- Insulates one coil side from the steel core of a 400 V motor.
- The slot, measured from the motor's axis: top at 26.1 mm, where it is 4.7 wide; flanks each open by 10°; round floor of 3.75 radius, centred at 34.25. The core is 80 long.
- Coil side: 55 turns of 0.75 mm wire, drawn in through a 2.2 mm mouth at the slot's top.
- A U-shaped closing strip goes in afterwards under the tooth tips; its legs reach down to 28.9 mm from the axis.
- Winding temperature to class F, 155 °C; varnished and baked in place.
- 108,000 a year.

Every bit of thickness here is taken from the copper, so I use 0.25 mm sheet. It is a laminate with a PET core between two aramid papers; plain PET is only class B and would not last at 155 °C. The blank is die-cut and formed hot over a mandrel with the slot's round floor, so it lies against the steel without creases.

The liner is 86 mm long for an 80 mm core. The 3 mm cuff at each end is the creepage path from wire to iron. Its flanks run up to 26.3 mm from the axis, 0.2 mm short of the tooth tips. The top stays open for drawing in the wire, and the closing strip's legs then lap each flank by 2.6 mm, so no bare steel faces the coil.

The part in CadQuery (millimetres):

```python
"""Slot liner."""

from math import cos, radians, sin, tan
import cadquery as cq

STACK_L = 80
STATOR_D = 88
STATOR_BORE = 50
SLOTS = 18
TOOTH_W = 4.4
YOKE_T = 6
TIP_T = 1.1
SLOT_PITCH = 360 / SLOTS
SLOT_TOP = STATOR_BORE / 2 + TIP_T
SLOT_CENTRE = (STATOR_D / 2 - YOKE_T + TOOTH_W / 2) / (1 + sin(radians(SLOT_PITCH / 2)))  # of its round floor
SLOT_R = STATOR_D / 2 - YOKE_T - SLOT_CENTRE
LINER_T, LINER_CUFF = 0.25, 3  # the cuff is the creepage path to the iron
LINER_L, LINER_TOP = STACK_L + 2 * LINER_CUFF, SLOT_TOP + 0.2  # it runs up under the tooth tips


def polar(r, angle):
    return cq.Vector(r * cos(radians(angle)), r * sin(radians(angle)), 0)


def slope(length, angle):
    return length * tan(radians(angle))


def slot_corners(inset=0, top=SLOT_TOP):
    """One flank of the slot on +x, inset by a liner: its top corner, and where it meets the round floor."""
    floor = cq.Vector(SLOT_CENTRE, 0, 0) + polar(SLOT_R - inset, 90 + SLOT_PITCH / 2)
    return (top, floor.y - slope(floor.x - top, SLOT_PITCH / 2)), (floor.x, floor.y)


def slot_section(inset=0, top=SLOT_TOP):
    (x0, y0), (x1, y1) = slot_corners(inset, top)
    return (
        cq.Workplane("XY")
        .moveTo(x1, y1)
        .lineTo(x0, y0)
        .lineTo(x0, -y0)
        .lineTo(x1, -y1)
        .threePointArc((SLOT_CENTRE + SLOT_R - inset, 0), (x1, y1))
        .close()
    )


liner = slot_section(0, LINER_TOP).extrude(LINER_L).cut(slot_section(LINER_T).extrude(LINER_L))

result = liner
```
